- Core of a hand-set air throttle that screws into a cylinder's port. Heights count from the port's face.
- Port: Rp 1/8, full thread from 0.8 to 7.6 mm deep.
- A plastic hose body turns freely round the stem from 2.4 to 15.6. Its bore is 10.7 mm up to 5.7, then about 11.5 mm. Its 4 mm airway lies at 9.5. It must seal at both ends and stay on.
- Inside, from below: a valve seat with a 7.04 x 2 mm foot at -5.7, 5.1 mm wide above. A lip seal round it needs a 6.5 mm wall up to 2.3.
- A needle with a 4.9 mm sealed land slides between 7.6 and 15.5.
- At the top: a needle guide with a 7.04 x 3 mm plug.
- Loads: 10 bar; a hard-shut needle pushes the seat down and the guide up with 400 N.
- Tightened by spanner.
- 12,000 a year.

The stem is turned from hexagon bar, so the 12 mm spanner faces come free. Brass C260 also lets the lower end be rolled in.

That rolled lip, 0.5 mm thick, holds the seat: 400 N over π x 7 x 0.5 = 11 mm² is 36 MPa in shear. The guide's hole is 7 H7, because only its press fit resists the upward thrust.

Outside, an R 1/8 taper thread seals in the port. An 11.1 mm bead above it passes through the body's 10.7 mm bore with a snap, and the body then turns between bead and hexagon. Two grooves take O-rings of 1.2 mm cord. The lower ring is the smaller, to suit the stepped bore.

Between them a 9 mm waist forms a ring of air, so the body's airway is fed at any angle. A 2.5 mm cross hole at 6.5 links it to the 6.5 mm chamber. Its two mouths give 9.8 mm². Above, the bore narrows to 5 mm for the needle's seal. Nickel plating finishes it.

The model, in build123d:

```python
"""Stem."""

import math
from build123d import *

EDGE = 0.3  # lead-in and edge break
SEAL_LEAD = 0.6  # length and widening of a lead-in that a small O-ring passes
PORT_D = 9.73
HEX, HEX_CORNERS, HEX_FROM, HEX_TO = 12, 13.6, 15.7, 18.5
STEM_THREAD, STEM_GAUGE, PIPE_TAPER = 6.5, 4, 1 / 16  # R 1/8 to ISO 7-1: useful thread and gauge length
STEM_IN = 6.2  # made up with sealant, a turn and a half past hand tight; there is room for two turns more
STEM_RELIEF_D, STEM_RELIEF = 8.6, 1.2  # for the threading tool
STEM_END_D, LIP_D, LIP_T = 8.3, 6.2, 0.5  # the end is rolled in under the seat and takes the needle's thrust
BEAD_D, BEAD_L, BEAD_LEAD = 11.1, 0.8, 0.5  # the body snaps over it and turns between it and the hexagon
JOURNALS = (10.5, 11.3)
WAIST = (9, 5.2, 12.4)
STEM_ROOTS = (8.8, 9.6)
STEM_GROOVES = (3.8, 14)
STEM_GROOVE_W = 1.6
CHAMBER_D, CHAMBER_TO, NEEDLE_BORE, CROSS_D, CROSS_AT = 6.5, 7.8, 5, 2.5, 6.5
PLUG_D, SEAT_PLUG, GUIDE_PLUG = 7, 2, 3  # the seat and the guide are pressed into these
THREAD_TO = STEM_THREAD - STEM_IN
BEAD_FROM = THREAD_TO + STEM_RELIEF
BEAD_TO = BEAD_FROM + BEAD_L
SEAT_AT = LIP_T - STEM_IN


def half_section(points, plane=Plane.XZ):
    """A half section through (diameter, height) points, to revolve."""
    with BuildSketch(plane) as sketch:
        Polygon(*[(d / 2, z) for d, z in points], align=None)
    return sketch.sketch


def band(d0, d1, z0, z1, plane=Plane.XZ):
    """The section of a ring or a groove."""
    return half_section([(d0, z0), (d1, z0), (d1, z1), (d0, z1)], plane)


PIPE_THREAD = [(PORT_D + PIPE_TAPER * (z + STEM_IN - STEM_GAUGE), z) for z in (2 * EDGE - STEM_IN, BEAD_FROM)]
SKIRT_L = LIP_T * (PLUG_D**2 - LIP_D**2) / (STEM_END_D**2 - PLUG_D**2)  # the same metal before it is rolled in
STEM_OUTLINE = [(STEM_END_D, -STEM_IN), *PIPE_THREAD, (JOURNALS[0], BEAD_FROM), (BEAD_D, BEAD_FROM + BEAD_LEAD), (BEAD_D, WAIST[2]),
                (JOURNALS[1], WAIST[2] + EDGE), (JOURNALS[1], HEX_FROM)]
STEM_RECESSES = [(STEM_RELIEF_D, THREAD_TO, BEAD_FROM), WAIST, (JOURNALS[0], BEAD_TO, WAIST[1] + EDGE),
                 *[(root, z - STEM_GROOVE_W / 2, z + STEM_GROOVE_W / 2) for root, z in zip(STEM_ROOTS, STEM_GROOVES)]]
CHAMBER_CONE = (CHAMBER_D - NEEDLE_BORE) / 2 * math.tan(math.radians(20))
rolled = True

with BuildPart() as stem:
    with BuildSketch(Plane.XY.offset(HEX_FROM)):
        RegularPolygon(HEX / 2, 6, major_radius=False)
        Circle(HEX_CORNERS / 2, mode=Mode.INTERSECT)
    extrude(amount=HEX_TO - HEX_FROM)
    revolve(half_section([(HEX + EDGE, HEX_TO), (HEX + EDGE + 4, HEX_TO - 1), (HEX + EDGE + 4, HEX_TO)]), Axis.Z, mode=Mode.SUBTRACT)
    revolve(half_section([(0, -STEM_IN), *STEM_OUTLINE, (0, HEX_FROM)]), Axis.Z)
    for root, start, end in STEM_RECESSES:
        revolve(band(root, HEX, start, end), Axis.Z, mode=Mode.SUBTRACT)
    revolve(half_section([
        (0, -STEM_IN), (PLUG_D, -STEM_IN), (PLUG_D, SEAT_AT + SEAT_PLUG), (CHAMBER_D, SEAT_AT + SEAT_PLUG), (CHAMBER_D, CHAMBER_TO),
        (NEEDLE_BORE, CHAMBER_TO + CHAMBER_CONE), (NEEDLE_BORE, HEX_TO - GUIDE_PLUG - SEAL_LEAD), (NEEDLE_BORE + SEAL_LEAD, HEX_TO - GUIDE_PLUG),
        (PLUG_D, HEX_TO - GUIDE_PLUG), (PLUG_D, HEX_TO - EDGE), (PLUG_D + 2 * EDGE, HEX_TO), (0, HEX_TO)]), Axis.Z, mode=Mode.SUBTRACT)
    revolve(band(LIP_D, PLUG_D, -STEM_IN, SEAT_AT) if rolled else band(PLUG_D, STEM_END_D, -STEM_IN - SKIRT_L, -STEM_IN), Axis.Z)
    with Locations(Plane.XZ), Locations((0, CROSS_AT)):
        Cylinder(CROSS_D / 2, HEX, mode=Mode.SUBTRACT)

result = stem.part
```
